Behind a hand hole in a submersible's side sits a switch or a charging socket. Design what carries it, so that the foam side block can be taken off without unplugging anything.

Take the unit's axis as datum, x aft and y up. The unit has a 20 mm spigot, a 15 mm plug behind it, and a 4.5 thick flange with two ears for M4 screws at y = ±35. Two titanium frame bars run fore and aft with their outer faces in one plane. They cover y = −43.5 to −23.5 and y = 206 to 226. The block leaves 9 over those faces, from x = −33 to 72.

A hand pushes the plug home with up to 200 N. Sea water, 2,000 m. We build 4 a year.

A flat strip across both bars does the job, welded to them. It is titanium grade 2 like the bars, since other metals won't weld to it, and laser-cut because the outline is all there is to make.

At 4 thick the strip and the 4.5 flange stay inside the 9 of room. The push acts 23.5 from the lower bar on a free span of 229.5. With fixed ends that gives 3.8 N m at the bar, and on a section 66 wide and 4 thick 22 MPa. The push also lies 25 off the strip's middle. That twists it with 4.5 N m at the same bar, which adds 13 MPa of shear: together about 31 MPa, against a yield of 275.

The hole is 20.6, so the spigot has 0.3 all round and the plug passes. The strip lies off-centre, from x = −8 to 58, so a lobe of 50 diameter closes the ring round the hole. The ears' M4 threads are cut straight into the plate. Tumbling takes off the burrs that would cut a lead or a finger.

The model, in CadQuery:

```python
"""Port strap."""

import cadquery as cq

HOLLOW = ((295, 235), (370, 140))  # steps (y, z) inside the mid-body blocks
SHELF_Z = HOLLOW[1][1]
JAW_PLAY = 0.5
BED_T = 3
BED_SHIM = (40, 2)  # length and thickness of a shim between bar and foam; with BED_T it sets the bars' edges
STEM_D = 20
PORT_Z = -91
PORT_SCREW = 35
STRAP_X, STRAP_T, STRAP_LOBE = (-8, 58), 4, 50  # the strip's two long edges, its thickness, and the lobe's diameter
BOTH = (1, -1)
STRINGER_TOP = SHELF_Z - BED_SHIM[1] - BED_T
STRINGER_FOOT = STRINGER_TOP - JAW_PLAY

STRAP_HOLES = [(0, s * PORT_SCREW) for s in BOTH]  # tapped M4


def make_port_strap():
    lobe = cq.Workplane("XY").circle(STRAP_LOBE / 2).extrude(STRAP_T)
    return (
        cq.Workplane("XY", origin=(STRAP_X[0], -STRINGER_FOOT - PORT_Z, 0))
        .box(STRAP_X[1] - STRAP_X[0], STRINGER_FOOT + STRINGER_TOP, STRAP_T, centered=False)
        .edges("|Z")
        .fillet(2)
        .union(lobe)
        .faces(">Z")
        .workplane(origin=(0, 0, STRAP_T))
        .hole(STEM_D + 2 * 0.3)
        .pushPoints(STRAP_HOLES)
        .hole(4)
    )


result = make_port_strap()
```
